- Two of these carry the fixed shaft of an exercise bike's flywheel, one on each side: 40,000 a year.
- Datum: the shaft's axis, x forwards.
- The shaft is 12 mm thick. It is clamped through a 24 mm washer on the inner face, and through the eye of an eye bolt, 20 mm across and 6 mm thick, on the outer face. It must slide forwards by up to 9 mm to tension the belt.
- A fork leg of 28.6 mm thick flat oval steel tube stands in front and leans back 18°. Its rear edge is 50.3 mm from the datum, measured square to the leg. This part is fixed to it.
- The M6 eye bolt pulls the shaft forwards against a 3 mm thick ear, whose rear face is at x = 31. The ear has a 12.3 mm wide tongue, which this part must hold. A spanner must reach the 10 mm nut in front of it.
- On the right side, a belt cover is held to the outer face by two M4 screws at x = 27, 21 mm above and below the datum.
- Load: up to 2,100 N backwards from the belt, and half of a 22 kg wheel.

The shaft has to slide and then stay put, so the plate is a fork: a 12.5 mm slot, open towards the leg, with solid metal behind the shaft. The slot also takes the ear's tongue. Just in front of the ear it widens to 28 mm, which lets a spanner in.

S355 plate, 4.76 mm thick and 64 mm high, leaves two arms of 18 mm beside the wide part. They carry the belt's pull at 2,100 / (2 x 18 x 4.76) = 12 MPa. The eye bolt pulls 5.4 mm beside the plate's middle, which adds up to 2,100 x 5.4 / 136 mm³ = 83 MPa of bending. The thickness also gives the M4 screws almost seven turns of thread, so no nuts are needed behind the cover.

The front edge slopes at 18° to lie along the leg for welding, and the rear corners are rounded to 20 mm. At 40,000 a year a plain blanking die pays: the slot is open, so it is cut with the outline in one stroke. The two M4 holes are drilled and tapped afterwards. One shape serves both sides.

The part in CadQuery (millimetres):

```python
"""Axle plate."""

from math import cos, radians, sin, tan
import cadquery as cq

WALL = 2
SLIM_TUBE = (60.325, 28.575, WALL, 28.575 / 2)
WHEEL_X = 459
WHEEL_Z = 313
LEAN = 18
LEG_BACK = 51
PLATE_T = 4.76
PLATE_HIGH = 64
PLATE_BACK = -34
PLATE_SLOT = (-9, 12.5, 28)
PLATE_SCREWS = [(27, 21), (27, -21)]
EAR_X = 31
EAR_T = 3.04
HEAD = (401, 917)
LEG_REAR = ((HEAD[1] - WHEEL_Z) * sin(radians(LEAN)) - (WHEEL_X - HEAD[0]) * cos(radians(LEAN))
            - LEG_BACK - SLIM_TUBE[0] / 2)  # from the wheel's axis to the legs
NOSE_X = LEG_REAR / cos(radians(LEAN))

PLATE_CORNERS = [(PLATE_BACK, PLATE_HIGH / 2), (PLATE_BACK, -PLATE_HIGH / 2),
                 *((NOSE_X - y * tan(radians(LEAN)), y) for y in (-PLATE_HIGH / 2, PLATE_HIGH / 2))]
PLATE_ROUND = 20

slot = (
    cq.Workplane("XY")
    .center(PLATE_SLOT[0] + 50, 0)
    .slot2D(100 + PLATE_SLOT[1], PLATE_SLOT[1])
    .extrude(PLATE_T)
)

# room for a spanner at the tension nut
spanner_room = (
    cq.Workplane("XY")
    .center(EAR_X + EAR_T + 50, 0)
    .rect(100, PLATE_SLOT[2])
    .extrude(PLATE_T)
    .edges("|Z")
    .fillet(3)
)

result = (
    cq.Workplane("XY")
    .polyline(PLATE_CORNERS)
    .close()
    .extrude(PLATE_T)
    .edges("|Z and <X")
    .fillet(PLATE_ROUND)
    .cut(slot)
    .cut(spanner_room)
    .faces(">Z")
    .workplane(origin=(0, 0, 0))
    .pushPoints(PLATE_SCREWS)
    .hole(4)
)
```
